The only driven wheel of a small robot sits on the free end of this axle. Distances run from the wheel's middle along the axis. The wheel has a 3 mm bore with a floor at 4 mm and an M3 set screw at 10 mm. The bore's last 0.6 mm before the floor is only 2.8 mm wide. Two plastic bushes of 3 mm bore follow: the first starts at 13.75, and their flanges face each other at 18.75 and 27.75. Between them goes a plastic gear, 7 mm long with a 4 mm bore, which must turn with the axle. The gearbox ends at 33 mm. With the wheel off, a 7 mm driver has to pass at 0 mm, square to the axis. The worst loads are 53 N across the wheel's middle and 0.072 N m when it is blocked. Make two a year.

Bending at the first bush settles the material: 53 N x 13.75 mm = 0.73 N m on a 2.96 mm journal is about 285 MPa, and much the same at the set screw's flat. Quenched and tempered 42CrMo4 carries this with a wide margin. The axle is turned from bar and the flat milled after.

The journals are 0.04 mm under the bushes' bore. A collar of 5.5 mm, 1.6 long, stops the gear on one side and runs against the first flange on the other. Collar and gear together leave 0.2 mm at each flange, so the axle needs no clips.

The gear's seat is 4.08 mm over a straight knurl, which grips its 4 mm bore. The axle begins at 4 mm, which clears the driver's 3.5 mm radius and lets the end rest on the wheel's floor. A short taper leads it in and clears the bore's narrow end: at 4.6 mm the axle is 2.72 mm thick. The flat is 4 long and 0.4 deep, so the screw can't slip round.

The part in CadQuery (millimetres):

```python
"""Drive axle."""

import cadquery as cq

SET_SCREW_Z = 10
BOX_Z = 18
BOX_FLOOR_Z = 28.5
RUN_PLAY = 0.04
SOFT_PRESS = 0.08
BUSH_FLANGE = 0.75
END_PLAY = 0.2  # between each flange and the axle's collar or the gear's hub
OUTPUT_L = 7
JOURNAL_D, SEAT_D, COLLAR_D = 3, 4, 5.5  # drive axle
AXLE_FROM, AXLE_TO, AXLE_TAPER = 4, 32.5, 1  # it begins short of the driver's way at 0
COLLAR_Z = BOX_Z + BUSH_FLANGE + END_PLAY
OUTPUT_Z = BOX_FLOOR_Z - BUSH_FLANGE - END_PLAY - OUTPUT_L
SEAT_END_Z = OUTPUT_Z + OUTPUT_L - 0.5
FLAT_L, FLAT_DEPTH = 4, 0.4
LEAD_IN = 0.3

journal, seat = (JOURNAL_D - RUN_PLAY) / 2, (SEAT_D + SOFT_PRESS) / 2
axle = (
    cq.Workplane("XZ")
    .polyline([
        (0, AXLE_FROM), (journal - LEAD_IN, AXLE_FROM), (journal, AXLE_FROM + AXLE_TAPER), (journal, COLLAR_Z),
        (COLLAR_D / 2, COLLAR_Z), (COLLAR_D / 2, OUTPUT_Z), (seat, OUTPUT_Z), (seat, SEAT_END_Z - LEAD_IN),
        (seat - LEAD_IN, SEAT_END_Z), (journal, SEAT_END_Z), (journal, AXLE_TO - LEAD_IN),
        (journal - LEAD_IN, AXLE_TO), (0, AXLE_TO),
    ])
    .close()
    .revolve(360, (0, 0, 0), (0, 1, 0))
)
# flat for the set screw
flat = cq.Workplane("XY").box(2 * FLAT_DEPTH, JOURNAL_D, FLAT_L).translate((-journal, 0, SET_SCREW_Z))

result = axle.cut(flat)
```
